Inside every track wheel of a snow blower, two 6004 bearings (20 bore, 42 outside, inner ring 27 across its shoulder) sit against shoulders 36 mm apart, and this piece keeps their inner rings at that distance on the plain shank of an M20 bolt. The bolt's nut is tightened to 100 N m and clamps the whole stack, about 25 kN, while the wheel's 34 mm bore turns round it. With eight wheels on a machine, 1,600 are needed a year, for wet and salty work.

Clamping force sets the wall. I take a tube of 26 mm outside, which stays within the inner ring's 27 mm shoulder and clears the seals and the wheel's bore. The 20.5 mm bore slips over the bolt.

With both edges broken by 0.3 mm, the end faces keep 157 mm². The nut's 25 kN then presses on them with 159 MPa, which S235 bears. At 150 N m it would reach 239 MPa and yield, so the tightening torque belongs on the assembly sheet.

The length is 36 mm, equal to the distance between the wheel's shoulders. Tightening the bolt does not load the balls sideways as long as the spacer is never the shorter of the two, so it is made 36.0 to 36.1 mm long over the zinc, and the wheel's shoulders 35.9 to 36.0 mm apart. It is turned from tube, faced at both ends, and zinc plated against the salt.

The part in CadQuery (millimetres):

```python
"""Bearing spacer."""

import cadquery as cq

WHEEL_W = 60
AXLE_HOLE = 20.5
SPACER_D = 26
BEARINGS = {6002: (15, 32, 9, 20.4), 6004: (20, 42, 12, 27)}  # bore, outside, width, inner ring

length = WHEEL_W - 2 * BEARINGS[6004][2]
edge = 0.3

result = (
    cq.Workplane("XY")
    .circle(SPACER_D / 2)
    .circle(AXLE_HOLE / 2)
    .extrude(length)
    .faces("|Z")
    .edges()
    .chamfer(edge)
)
```
